Each rear wheel of our tricycle is steered by an arm, and a tension spring pulls on that arm to bring the wheel back to straight. Your part is the anchor on the arm that the spring hooks onto.

Take the arm's top face as datum. The arm is 5 mm weldable steel plate with a 6.2 mm hole for you. The spring lies level, with its axis 12 mm above the datum. It is 14 mm outside, of 2 mm wire, and its hook is 10 mm inside. It pulls about 60 N straight ahead and 130 N at full lock, and the hook swivels as the arm turns. It must not jump off on rough ground. Exposed to spray from the wheels. Two per tricycle, 20,000 a year.

A headed pin does this, and at 20,000 a year it is cold headed from C10C wire, which also welds to the arm.

The 6 mm shank fills the arm's hole and gives the hook a round post to swivel on. The spring pulls 12 mm above the arm, so the shank sees 130 × 12 / 21.2 = 74 MPa at full lock.

The shank is 24.5 mm long: 5 mm in the arm, flush underneath, and 19.5 mm above it. The head therefore starts 0.5 mm above the top of the spring. It is 12 mm across and 3 mm thick, wider than the 10 mm hook, so the hook cannot ride up over it.

Both ends have 0.3 mm chamfers. The pin is welded in and powder coated with the arm.

CAD program (CadQuery, mm):

```python
"""Spring pin. z is the height above the ground: the arm's underside is at 130, and its top face, the datum, at 135."""

import cadquery as cq

EDGE = 0.5
ARM_Z = 130
POST_D = 6
POST_HEAD = 12
SPRING_Z = 147
SPRING_D = 14

result = (
    cq.Workplane("XY", origin=(0, 0, ARM_Z))
    .circle(POST_D / 2)
    .extrude(SPRING_Z + SPRING_D / 2 + EDGE - ARM_Z)
    .faces("<Z")
    .edges()
    .chamfer(0.3)
    .faces(">Z")
    .workplane()
    .circle(POST_HEAD / 2)
    .extrude(3.5 - EDGE)
    .faces(">Z")
    .edges()
    .chamfer(0.3)
)
```
